The thin steel cup of a strain-wave gear is screwed to a robot's forearm shaft through its bottom. Something must spread the screw heads' pressure over that bottom.

- Datum is the inner face of the cup's boss, which is 40.6 mm across there and 5.3 mm thick.
- Eight M4 cap screws with 7 mm heads stand on a 30 mm circle, the first at 22.5°. Each pulls with 6.2 kN.
- The shaft's 19.96 mm spigot comes through the middle and ends 3.5 mm above the datum.
- The cup's wall leaves 61 mm across. The gear's rotating part begins 16.5 mm above the datum.
- The joint carries up to 137 N m, reversing, in grease.
- It is fitted deep inside the cup, with one hand.
- 400 a year.

Eight loose washers at the bottom of a deep cup are easy to drop, so one ring serves all eight screws. It is 42 mm across and covers the whole boss with 0.7 mm over. The bore of 20.3 mm drops over the spigot and centres it.

A head's bearing face can be as small as 6.53 mm across, so under each head the pressure is 6200 N on 17.6 mm², or 353 MPa. Handbooks allow about 490 MPa under a screw head on mild steel, which would do, and over 600 MPa on C45. I take C45 for the margin. With 2 mm of thickness, washer and heads end 6 mm above the boss, well short of the rotating part.

The blank is cut by laser and the eight 4.5 mm holes are drilled, then it is blackened against rust in store.

CAD program (build123d, mm):

```python
"""J4 cup washer."""

import math
from collections import namedtuple
from build123d import *

CLEAR = {3: 3.4, 4: 4.5, 5: 5.5, 6: 6.6, 8: 9, 10: 11, 12: 13.5, 16: 17.5}
WAYS = {"+X": (1, 0, 0), "-X": (-1, 0, 0), "+Y": (0, 1, 0), "-Y": (0, -1, 0), "+Z": (0, 0, 1), "-Z": (0, 0, -1)}
CENTRE = (0, 0)


def polar(radius, angle, at=CENTRE):
    return at[0] + radius * math.cos(math.radians(angle)), at[1] + radius * math.sin(math.radians(angle))


def ring(radius, count, start=0, at=CENTRE):
    return tuple(polar(radius, start + 360 * k / count, at) for k in range(count))


Wave = namedtuple("Wave", "od width bolts bolt cup_d drop boss_d boss_t boss_bore boss_bolts boss_bolt hub_d hub_top shaft_d set_screw")
WAVE_25 = Wave(85, 10, ring(37.5, 12, 15), 4, 63, 21.8, 40, 5.3, 20, ring(15, 8, 22.5), 4, 25, 15.2, 11, 4)
CUP_WASHER_T = 2


def point(way, level, at=CENTRE):
    return Vector({"X": (level, *at), "Y": (at[0], level, at[1]), "Z": (*at, level)}[way[-1]])


def facing(way, level, at=CENTRE):
    """A place on a face, with z along the way."""
    return Plane(point(way, level, at), x_dir=(0, 1, 0) if way[-1] == "X" else (1, 0, 0), z_dir=WAYS[way]).location


def disc(axis, level, radius, at=CENTRE):
    return Face(Wire.make_circle(radius, Plane(facing("+" + axis, level, at))))


def plate(sketch, thickness, holes=(), threads=(), windows=()):
    with BuildPart() as part:
        extrude(sketch, amount=thickness, dir=(0, 0, 1))
        for window in windows:
            extrude(window, amount=thickness, dir=(0, 0, 1), mode=Mode.SUBTRACT)
        for spots, d in [*holes, *[(spots, thread[0]) for spots, thread in threads]]:
            with Locations(*spots):
                Hole(d / 2)
    return part.part


wave = WAVE_25

result = plate(disc("Z", 0, wave.boss_d / 2 + 1), CUP_WASHER_T, [([CENTRE], wave.boss_bore + 0.3), (wave.boss_bolts, CLEAR[wave.boss_bolt])])
```
